- Closes the underside of a quadcopter's hub, so that four separate arms are gripped between it and a deck above.
- Datum: the hub's centre, x forward, y left. The arms leave at 45 degrees to x.
- Each arm root is 4 mm thick and 15 mm wide: 9 mm from its centreline on the side that faces left or right, 6 mm on the side that faces the nose or tail.
- M3 arm screws from below at (±5, ±7) and (±17.5, ±23). Their heads are the frame's feet.
- M3 screws of a circuit board may pass at (±15.25, ±15.25).
- Load: 12 N of thrust, 132.5 mm out on each arm, presses its root down with about 62 N near the inner screw.
- Used at the bench in schools; low cost matters.
- 300 a year.

The plate only has to lie under the roots, so I give it their shape: an X with lobes 15 mm wide that reach 34 mm along each arm. That is 5.4 mm past the centre of the outer screw. A full square would add mass between the arms and grip nothing more.

Phenolic laminate, 2 mm thick, is cheap and routes cleanly, and one flat blank gives the whole piece. The 62 N acts close to the inner screw, so the plate has little span to bend over. Phenolic is for the bench only: for a frame that flies, this plate must be cut from 2 mm carbon-epoxy laminate.

All twelve holes are 3.2 mm, a close clearance fit for M3, so the arm screws and the board's screws pass straight through. The corners between the lobes are rounded at 8 mm fore and aft and 5 mm at the sides, which spares them a sharp notch. Only the lower edge is chamfered, by 0.4 mm. The upper one lies against the arms.

The part in build123d (millimetres):

```python
"""Clamp plate."""

import math
from build123d import *

ARM_ANGLE = 45
PLATE_T = 2
PLATE_CHAMFER = 0.4
M3_CLEAR = 3.2
ARM_SCREWS = [(5, 7), (17.5, 23)]
BOARD_PITCH = 30.5
ARM_HALF, ROOT_HALF = 6, 9
CLAMP_REACH, CLAMP_END_R, CLAMP_FORE_R, CLAMP_SIDE_R = 34, 3, 8, 5


def both_sides(points):
    return [(x, side * y) for x, y in points for side in ((1, -1) if y else (1,))]


def four_ways(points):
    return both_sides([(way * x, y) for x, y in points for way in (1, -1)])


def turned(point, angle):
    place = Vector(*point).rotate(Axis.Z, angle)
    return place.X, place.Y


def mirrored(half):
    """A whole outline from its left half."""
    return half + [(x, -y, r) for x, y, r in reversed(half) if y]


def profile(corners):
    """A closed outline through corners (x, y, radius)."""
    with BuildSketch(mode=Mode.PRIVATE) as sketch:
        points = [(x, y) for x, y, _ in corners]
        clockwise = sum(a[0] * b[1] - b[0] * a[1] for a, b in zip(points, points[1:] + points[:1])) < 0
        Polygon(*(points[::-1] if clockwise else points), align=None)
        for x, y, radius in corners:
            if radius:
                fillet(sketch.vertices().sort_by_distance((x, y, 0))[0], radius)
    return sketch.sketch


def rim(part, end):
    """The outer edges of a plate's lower (0) or upper (-1) face."""
    return part.faces().sort_by(Axis.Z)[end].outer_wire().edges()


BOARD_CORNER = (BOARD_PITCH / 2, BOARD_PITCH / 2)
MAIN_BOARD = four_ways([BOARD_CORNER])

lobe = [(*turned((CLAMP_REACH, y), ARM_ANGLE), CLAMP_END_R) for y in (-ARM_HALF, ROOT_HALF)]
quarter = [(ARM_HALF * math.sqrt(2), 0, CLAMP_FORE_R), *lobe]
half = [*quarter, (0, ROOT_HALF * math.sqrt(2), CLAMP_SIDE_R), *[(-x, y, r) for x, y, r in reversed(quarter)]]
with BuildPart() as plate:
    extrude(profile(mirrored(half)), PLATE_T)
    chamfer(rim(plate, 0), PLATE_CHAMFER)
    with Locations(four_ways(ARM_SCREWS) + MAIN_BOARD):
        Hole(M3_CLEAR / 2)

result = plate.part
```
